Nine steel fingers hang from this bar under one side of a bag. Datum is the bar's centre, with y along it.

The fingers are 16 mm rods at 77 mm pitch, the middle one at y = 0. Each has an M6 cross thread 20 mm below its top end and a shoulder that stops under the bar. Any one must be changeable alone.

Two arms meet the bar's outer face at y = 128.5 and -190.5, each with two M8 screws, 9 mm above and below mid-height. On the inner face a guard sheet is held by M6 screws at y = ±115.5 and ±269.5.

The bar carries 720 N downward, spread over its length, and 245 N sideways. The guard sheet is 650 mm long, and the bar may match it. The opposite row is the mirror image, and I would like one piece for both. That makes 160 a year.

Flat bar of 6061-T6, 30 x 40 mm and sawn to 650 mm, needs no milling. Everything else is holes, drilled and tapped in a jig.

The fingers sit in 16.25 mm holes through the full 40 mm height, so each is gripped over 2.5 diameters. A 6.6 mm cross hole at mid-height lets one M6 screw pull each finger tight, and that screw alone frees it. About 7 mm of wall stays on either side of the rod.

All side holes lie at mid-height or symmetrically about it. Turned over, the bar therefore becomes its own mirror image and fits the opposite row.

The longer overhang is 196 mm. Its share of the load bends it with 1.11 N/mm x 196² / 2 = 21 N m. On the 13.75 mm of width left beside a finger hole that is 6 MPa. The bar is anodised against the dust.

The part in build123d (millimetres):

```python
"""Finger bar. Turned over, it serves the opposite row."""

from build123d import *

CLEARANCE = {3: 3.4, 4: 4.5, 5: 5.5, 6: 6.6, 8: 9, 10: 11, 12: 13.5}
CELL = 30
RAIL_L = 1000
OUTER_Y, INNER_Y = (RAIL_L - CELL) / 2, 270
STATION_Y = (OUTER_Y + INNER_Y) / 2
SHOULDER = 128
HUB_BOSS_L = 11.5
FLANGE_T = 10
ARM_T = 20
ARM_BACK = SHOULDER + HUB_BOSS_L + FLANGE_T
ARM_Y = ARM_BACK + ARM_T / 2
BAR_W = 30
BAR_H = 40
BAR_L = 650
BAR_SCREW_Z = 9
FINGERS = 9
FINGER_PITCH = 77
FINGER_HOLE = 16.25
FINGER_YS = [FINGER_PITCH * (k - (FINGERS - 1) / 2) for k in range(FINGERS)]
COMB_SHIFT = STATION_Y - FINGERS * FINGER_PITCH / 2  # from the middle between the arms to the bar's centre; carries the finger pitch on into the next bar in line
GUIDE_YS = [k * FINGER_PITCH for k in (-3.5, -1.5, 1.5, 3.5)]
BASE = (Align.CENTER, Align.CENTER, Align.MIN)


def cross_hole(start, heading, d, depth):
    """A flat-bottomed hole from start along heading."""
    with Locations(Plane(start, z_dir=heading)):
        Cylinder(d / 2, depth, align=BASE, mode=Mode.SUBTRACT)


BAR_ARM_HOLES = [(s * ARM_Y - COMB_SHIFT, k * BAR_SCREW_Z) for s in (-1, 1) for k in (-1, 1)]

with BuildPart() as part:
    Box(BAR_W, BAR_L, BAR_H)
    with Locations(*((0, y) for y in FINGER_YS)):
        Hole(FINGER_HOLE / 2)
    for y in FINGER_YS:
        cross_hole((0, y, 0), (1, 0, 0), CLEARANCE[6], BAR_W)
    for y, z in BAR_ARM_HOLES:
        cross_hole((BAR_W / 2, y, z), (-1, 0, 0), 8, BAR_W)
    for y in GUIDE_YS:
        cross_hole((BAR_W / 2, y, 0), (-1, 0, 0), 6, BAR_W)

result = part.part
```
